Two wooden handles on a hand plane are each drawn down by a nut sunk in the wood. The same nut serves both, so 1,000 are needed a year. Heights are from the nut's seat.

- Seat: the floor of an 8.6 mm bore, with a 5 mm hole through its middle. In the front handle the bore is 13 mm deep.
- Rod: M4, standing 5.5 mm above the seat.
- The nut must be able to move down 2 mm on the rod as the wood shrinks.
- Pull: up to about 116 N from the hand, plus the tightening. The wood should see no more than about 10 MPa from the hand load.
- Turned with a screwdriver from above, where it stays visible and the palm rests on it.

A palm rests on this nut, so its top is closed and only a driver slot shows. It is a plain barrel, 8.4 mm across in the 8.6 mm bore and 13 mm long, so it fills the front handle's bore to the surface.

The hole is tapped 9 mm deep and drilled 10 mm. The rod uses 5.5 mm, so 3.5 mm of thread stay free for the 2 mm of take-up. Above the drill point there are 2.4 mm of metal, and the 1.2 mm deep slot takes half of that.

On the wood it bears on a ring between the 5 mm hole and its own chamfer, about 26 mm². The hand's 116 N gives 4.5 MPa there, so no washer is needed.

Brass is turned, tapped, slotted and polished from bar, and doesn't rust under a damp hand. Both ends have a 0.4 mm chamfer.

The model, in CadQuery:

```python
"""Handle nut."""

from math import radians, tan
import cadquery as cq

M4 = 4
M4_PITCH = 0.7
NUT_D = 8.4
DRIVE_W = 1.5
DRIVE_DEPTH = 1.2
CHAMFER = 0.4
NUT_L = 13
NUT_TAPPED = 9
NUT_DRILLED = 10


def tapped(d, pitch, depth, drilled):
    """A blind tapped hole, up from the origin."""
    core = (d - pitch) / 2
    return (
        cq.Workplane("XZ")
        .polyline([
            (0, -1),
            (d / 2, -1),
            (d / 2, depth),
            (core, depth),
            (core, drilled),
            (0, drilled + core * tan(radians(20))),
        ])
        .close()
        .revolve(360, (0, 0), (0, 1))
    )


slot = cq.Workplane("XY", origin=(0, 0, NUT_L)).box(20, DRIVE_W, 2 * DRIVE_DEPTH)

nut = (
    cq.Workplane("XY")
    .circle(NUT_D / 2)
    .extrude(NUT_L)
    .faces("<Z or >Z")
    .edges()
    .chamfer(CHAMFER)
    .cut(slot)
    .cut(tapped(M4, M4_PITCH, NUT_TAPPED, NUT_DRILLED))
)

result = nut
```
